- Job: encloses the left rear corner of a robot, above its castor.
- Datum: robot's centre, x left, y back; z = 0 is the underside of a 6 mm bridge plate.
- Outline to follow: x = 190, y = 300, corner cut off by 60. Starts at a side cover ending at y = 155, ends at a frame edge at x = 74.
- M4 threads in the bridge, open below: (90, 287), (112, 287), (177, 205), (177, 170).
- The bridge's edge lies 4.5 inside the outline along side and back, and 2.5 inside it at the corner and under the post.
- Deck frame overhead at z = 103. Two scanner screws in it, in 8 mm holes at (159.8, 241.5) and (131.5, 269.8), are reached from below.
- A 20 mm square post stands at (67, 288) from the bridge to the deck.
- Castor axis at (157, 252); under the bridge it has a hexagon 21 across flats.
- Takes light knocks, no weight.
- Needed: 30 a year.

Side, corner and back are one 2 mm 5052 sheet, laser cut, folded and painted. Flanges along the edges make the thin walls stiff; they are bent before the two corner folds.

Below, 21 mm flanges on the side and back tuck under the bridge and take four screws from underneath, so none show outside. The corner has no lower flange. Its inner face is 12.8 from the castor's axis and the hexagon's corners reach 12.1, so there is no room for one. It just runs straight down past the bridge.

Above, the side and back again have 21 mm flanges, but the corner's is 14. The scanner's screw holes begin 16.3 in from the corner's face, and a 21 mm flange would cover them.

The back's upper flange starts at x = 77.5, half a millimetre beside the post. The top stands at 102.5, which leaves a 0.5 seam under the deck.

The part in CadQuery (millimetres):

```python
"""Left skirt. Its side and back are folded under the castor bridge, and screwed there from outside; z = 0 is the bridge's underside."""

import math
import cadquery as cq

WIDTH, LENGTH, CORNER = 380, 600, 60
SHEET, BEND = 2, 2  # every panel, and its inside radius
FRAME = 12  # thickness of the deck frame
Z_SKIRT = 143
Z_DECK = 260
Z_LOWER_FRAME = Z_DECK - SHEET - FRAME
SIDE, END = WIDTH / 2, LENGTH / 2
SEAM = 0.5  # between panels, and wherever a cut edge must stay clear
BAY_BACK = 155
REAR_PANEL_X = 74
SKIRT_FLANGE, SKIRT_CORNER_FLANGE = 21, 14  # the narrow one leaves the scanner's screws free
SKIRT_SCREWS = [(90, END - 13), (112, END - 13), (SIDE - 13, 205), (SIDE - 13, 170)]  # from below into the castor bridge
CLEAR = {3: 3.4, 4: 4.5, 5: 5.5, 6: 6.6}
Z = cq.Vector(0, 0, 1)


def flange(a, b, z, width, wall_above, short=(3, 3), mitre=(0, 0)):
    """A flange folded to the left from the wall a to b. z is its outer face; its ends stop short and are mitred by so many degrees."""
    a, b = cq.Vector(*a, z), cq.Vector(*b, z)
    along, root = (b - a).normalized(), SHEET + BEND
    span, inward = (b - a).Length - sum(short), Z.cross(along)
    start = a + along * short[0]
    side = 1 if wall_above else -1
    cuts = [(width - root) * math.tan(math.radians(m)) for m in mitre]
    plan = [(0, -1), (span, -1), (span, root), (span - cuts[1], width), (cuts[0], width), (0, root)]
    blank = cq.Workplane(cq.Plane(start, along, Z)).polyline(plan).close().extrude(10, both=True)
    return (
        cq.Workplane(cq.Plane(start, inward, along))
        .moveTo(0, side * (root + 2))
        .lineTo(0, side * root)
        .tangentArcPoint((root, 0), relative=False)
        .lineTo(width, 0)
        .lineTo(width, side * SHEET)
        .lineTo(root, side * SHEET)
        .tangentArcPoint((SHEET, side * root), relative=False)
        .lineTo(SHEET, side * (root + 2))
        .close()
        .extrude(span)
        .intersect(blank)
    )


path = [(SIDE, BAY_BACK + SEAM), (SIDE, END - CORNER), (SIDE - CORNER, END), (REAR_PANEL_X + SEAM, END)]
lean = SHEET * math.tan(math.radians(22.5))
inside = [
    (SIDE - SHEET, BAY_BACK + SEAM),
    (SIDE - SHEET, END - CORNER - lean),
    (SIDE - CORNER - lean, END - SHEET),
    (REAR_PANEL_X + SEAM, END - SHEET),
]
walls = list(zip(path, path[1:], ((0, 2.5), (2.5, 2.5), (2.5, 3))))
high = Z_LOWER_FRAME - SEAM - Z_SKIRT

part = (
    cq.Workplane("XY", origin=(0, 0, BEND))
    .polyline(path + inside[::-1])
    .close()
    .extrude(high - SHEET - 2 * BEND)
)
for corners, radius in ((path[1:3], BEND + SHEET), (inside[1:3], BEND)):
    for corner in corners:
        part = part.edges(cq.selectors.NearestToPointSelector((*corner, high / 2 - 1))).fillet(radius)

for (a, b, short), width, mitre in zip(walls, (SKIRT_FLANGE, SKIRT_CORNER_FLANGE, SKIRT_FLANGE), ((0, 25), (25, 25), (25, 0))):
    part = part.union(flange(a, b, high, width, False, short, mitre))
for (a, b, short), mitre in zip(walls[::2], ((0, 45), (25, 0))):
    part = part.union(flange(a, b, -SHEET, SKIRT_FLANGE, True, short, mitre))

# the corner stays straight beside the castor's stem
strip = (
    cq.Workplane(cq.Plane((*path[1], -SHEET), (-1, 1, 0), (0, 0, 1)))
    .center(2.5, 0)
    .rect(CORNER * math.sqrt(2) - 2 * 2.5, SHEET, centered=False)
    .extrude(SHEET + BEND)
)
screws = cq.Workplane("XY").pushPoints(SKIRT_SCREWS).circle(CLEAR[4] / 2).extrude(-SHEET)

result = part.union(strip).cut(screws)
```
